- Stops a breaker's closing pawl from releasing while the truck is between its two positions.
- Datum: the lever's pivot, a 9.96 mm pin; x to the front, z up.
- A 6 mm pin on the pawl lies at x 22, z 164. It must rise 1.8 mm to release; the coil lifts it 5 mm.
- A feeler's top lies at x 30, z −10.5. Between positions it rises 2.5 mm and must bring the lever over the pin; otherwise the pin must be free.
- A return spring, 9 mm inside, stands at x −28 with its top at z 5. It pushes up with 12 N.
- The release coil can push the pin up with 65 N.
- Room along the pivot: 5 mm between neighbouring parts.
- Indoor, no lubrication; 1500 a year.

The feeler gives only 2.5 mm, but the hook has to clear a 6 mm pin. With the foot 30 mm from the pivot and the hook at 169 mm, the lever turns 4.7° and the hook moves about 14 mm. Free, its tip clears the pin by more than 5 mm.

When it bars, the jaw stands 0.7 mm above the pin, so the pawl gets 0.7 of the 1.8 mm that it needs, and 1.1 mm is in hand. The jaw is square to the line from pivot to pin, and the coil's push cannot turn the lever away.

All this lies in one plane, so the lever is a single 4 mm plate of S235, laser cut and zinc plated. It fits the 5 mm gap. The bore has only 0.04 mm of play on its pin, which a laser cannot hold, so it is cut small and reamed to 10 mm before plating. At 65 N the stem, about 9 mm wide at its narrowest, is stressed by well under 50 MPa.

The foot ends in a 5 mm radius that rides on the feeler. On the other side a tang, 6 mm wide and 5 mm long, stands in the spring and keeps it in place.

CAD program (build123d, mm):

```python
"""Blocking lever. Bars closing between the test and the service position, where the feeler lifts its foot.
Drawn free, about its pivot, with y up: the brief's z is y here."""

from math import acos, asin, atan2, cos, degrees, dist, hypot, radians, sin, tan
from build123d import *

WALL = 3
BASE_Z = 53
TRAY_T = 2
TRAY_Z0 = 6
TRAY_FLOOR_Z = TRAY_Z0 + TRAY_T
SCREW_Z = 28
GUIDE_ROD_D = 12
FEELER_X = 266
FEELER_L = 30
DETENT_DEPTH = 2.5
LOCK_Z = 31
LINK_T = 4
PIN_D = 10
PAWL = (210, 236)
SILL_LUG_Z = 72
PAWL_NOSE = 48
BLOCKER = (236, SILL_LUG_Z)
BLOCKER_FOOT_R = 5
BLOCKER_SPRING_XS = (208, 284)


def polar(r, angle, about=(0, 0)):
    return about[0] + r * cos(radians(angle)), about[1] + r * sin(radians(angle))


def bearing_of(a, b):
    return degrees(atan2(b[1] - a[1], b[0] - a[0]))


def from_pivot(point, pivot):
    return point[0] - pivot[0], point[1] - pivot[1]


def outline(points, plane=Plane.XY):
    """A sketch through corners (u, v), or (u, v, radius) where they are round."""
    corners = []
    for before, here, after in zip(points[-1:] + points[:-1], points, points[1:] + points[:1]):
        p, r = Vector(*here[:2]), here[2] if len(here) > 2 else 0
        a, b = (Vector(*before[:2]) - p).normalized(), (Vector(*after[:2]) - p).normalized()
        half = radians(a.get_angle(b)) / 2
        corners.append([p + a * (r / tan(half)), p + (a + b).normalized() * (r / sin(half) - r), p + b * (r / tan(half))] if r else [p])
    with BuildSketch(plane) as sketch:
        with BuildLine():
            for corner, following in zip(corners, corners[1:] + corners[:1]):
                if len(corner) == 3:
                    ThreePointArc(*corner)
                if (corner[-1] - following[0]).length > 1e-6:
                    Line(corner[-1], following[0])
        make_face()
    return sketch.sketch


def lever(*arms, plane=Plane.XY):
    """A sketch of arms, each the band round two circles (u, v, radius)."""
    with BuildSketch(plane) as sketch:
        for a, b in arms:
            way, spread = bearing_of(a, b), degrees(acos((a[2] - b[2]) / dist(a[:2], b[:2])))
            with BuildLine():
                back = ThreePointArc(*(polar(a[2], way + k, a) for k in (spread, 180, -spread)))
                front = ThreePointArc(*(polar(b[2], way + k, b) for k in (-spread, 0, spread)))
                Line(back @ 1, front @ 0)
                Line(front @ 1, back @ 0)
            make_face()
    return sketch.sketch


def circles(places, d, plane=Plane.XY):
    with BuildSketch(plane) as sketch:
        with Locations(*places):
            Circle(d / 2)
    return sketch.sketch


FEELER_Z = SCREW_Z + GUIDE_ROD_D / 2 - DETENT_DEPTH
COIL_X = PAWL[0] + PAWL_NOSE
PLATE_SPRING = {"wire": 1, "outer": 11, "active_coils": 5, "free_length": 27, "fitted_length": LOCK_Z - LINK_T / 2 - TRAY_FLOOR_Z, "ends": "closed"}  # 12 N
BLOCKER_FOOT = from_pivot((FEELER_X, FEELER_Z + FEELER_L + BLOCKER_FOOT_R), BLOCKER)
BLOCKER_SWING = degrees(asin((BLOCKER_FOOT[1] + DETENT_DEPTH) / hypot(*BLOCKER_FOOT))) - bearing_of((0, 0), BLOCKER_FOOT)
BLOCKER_SEAT_Z = BASE_Z + WALL + PLATE_SPRING["fitted_length"]
arms = [lever(((0, 0, 10), (*BLOCKER_FOOT, BLOCKER_FOOT_R - 1.5))), circles([BLOCKER_FOOT], 2 * BLOCKER_FOOT_R)]
spring_x = BLOCKER_SPRING_XS[0]
throat = 8

pin, (tang, seat) = from_pivot((COIL_X, PAWL[1]), BLOCKER), from_pivot((spring_x, BLOCKER_SEAT_Z), BLOCKER)
way, jaw, out = bearing_of((0, 0), pin) - BLOCKER_SWING, hypot(*pin) + 3.7, tang / abs(tang)
stem = [(0, -8), (jaw - 10, throat, 20), (jaw, throat, 2), (jaw, -5, 1), (jaw + 10, -3, 3), (jaw + 10, throat + 10, 6), (0, 8)]  # (along, to the right)
spur = [(-9, 0, 4), (-3, 0), (-3, -5, 2), (3, -5, 2), (3, 0), (8, 0, 1), (8, 8, 4)]
with BuildPart() as part:
    Cylinder(11, LINK_T)
    for sketch in (*arms, outline([(*polar(aside, way - 90, polar(along, way)), *r) for along, aside, *r in stem]),
                   outline([(0, -4), *[(tang + out * u, seat + v, *r) for u, v, *r in spur], (0, seat + 10)])):
        extrude(sketch, LINK_T / 2, both=True)
    Hole(PIN_D / 2)

result = part.part
```
